A 57 mm electric motor sticks out sideways from the gearbox of a chair actuator. It needs a casing that keeps fabric and fingers away, 60,000 times a year.

Take the mouth of the gearbox's collar as datum, on the motor's axis. The can reaches 69 mm out, and a bearing pocket 27 mm across reaches 76 mm. The collar is about 65 mm across, with a centring lip 2.5 mm high, 62.6 mm across at its root and 62.4 mm at its tip. Two 2.9 mm thread-forming screws come through the collar from the gearbox, 34 mm from the axis, at 33° and 240°, counted from the track's direction toward the top. They reach 10.5 mm past the mouth. The collar has a rounded rib over each screw, 7.5 mm wide, and yours should continue it.

The space is 80 mm across and 90 mm long. Nothing loads the casing but knocks and a hand's push. The motor runs two minutes in twenty and gets warm.

With no working load, stiffness isn't worth paying for, so this is a polypropylene cup with 2.2 mm walls, injection moulded in one pull.

It is 79 mm long, which leaves 0.8 mm beyond the motor's bearing pocket. The outside narrows by 1.4 mm in radius from mouth to end, about 1°, and the inside follows. That frees the deep core and keeps the wall even. A 9 mm radius rounds the closed end where fabric may rub.

A rebate in the mouth slips over the collar's lip with 0.2 mm a side and centres the cup before the screws bite. The screws enter from the gearbox, so the outside has no holes. Two ribs 7.5 mm wide carry their pilot holes, continue the collar's ribs and run out in a ramp 35 mm from the mouth. The pilots are 27 mm deep, well past the screws' tips.

The part in OpenSCAD (millimetres):

```openscad
// Motor cover.

$fn = 192;
eps = 0.01;

DRAFT = 0.5;
FIT = 0.1;  // a side, where one moulding locates another, before draft
COLLAR_X = 50;
MOTOR_END_X = 129;
LIP_R = 31.3;
LIP_H = 2.5;
CUP_R = 32.5;
CUP_WALL = 2.2;
CUP_EDGE_R = 9;
CUP_TAPER = 1.4;
LUG_R = 34;
LUG_ANGLES = [33, 240];
LUG_W = 7.5;
LUG_L = 29;
LUG_RAMP = 6;
LUG_PILOT_D = 2.3;
LUG_PILOT_L = 27;

length = MOTOR_END_X - COLLAR_X;
lug_tip = LUG_R + LUG_W / 2;
bore = CUP_R - CUP_WALL;
rebate = LIP_R + FIT;

// Arc that rounds the corner [x, z] between a wall leaning in by lean degrees and a flat top.
function edge_arc(x, z, r, lean) =
    let (cx = x + r * tan(lean) - r / cos(lean), steps = $fn / 4)
    [for (i = [0:steps])
        let (a = lean + (90 - lean) * i / steps)
        [cx + r * cos(a), z - r + r * sin(a)]];

// The two ribs that run from the collar onto the motor cover and hide its screws.
module lugs() {
    h = LUG_L + LUG_RAMP;
    for (angle = LUG_ANGLES)
        rotate([0, 0, angle])
            hull()
                for (x = [LUG_R - LUG_W, LUG_R])
                    translate([x, 0, 0])
                        cylinder(h = h, r1 = LUG_W / 2, r2 = LUG_W / 2 - h * tan(DRAFT));
}

// the ribs run out in a ramp
module ramp() {
    rotate_extrude()
        polygon([
            [0, -eps],
            [lug_tip + 1, -eps],
            [lug_tip + 1, LUG_L - 1.2],
            [CUP_R - 1, LUG_L + LUG_RAMP],
            [0, LUG_L + LUG_RAMP]
        ]);
}

module outside() {
    rotate_extrude()
        polygon(concat(
            [[0, 0], [CUP_R, 0]],
            edge_arc(CUP_R - CUP_TAPER, length, CUP_EDGE_R, atan(CUP_TAPER / length)),
            [[0, length]]
        ));
}

module inside() {
    top = length - CUP_WALL;
    step = LIP_H + 0.3;
    rotate_extrude()
        polygon(concat(
            [[0, -eps], [rebate + FIT, -eps], [rebate + FIT, 0], [rebate, step], [bore, step]],
            edge_arc(bore - CUP_TAPER, top, CUP_EDGE_R - CUP_WALL, atan(CUP_TAPER / (top - step))),
            [[0, top]]
        ));
}

module pilots() {
    for (angle = LUG_ANGLES)
        rotate([0, 0, angle])
            translate([LUG_R, 0, -eps])
                cylinder(h = LUG_PILOT_L + eps, r1 = LUG_PILOT_D / 2 + 0.1, r2 = LUG_PILOT_D / 2 - 0.16);
}

difference() {
    union() {
        intersection() {
            lugs();
            ramp();
        }
        outside();
    }
    inside();
    pilots();
}
```
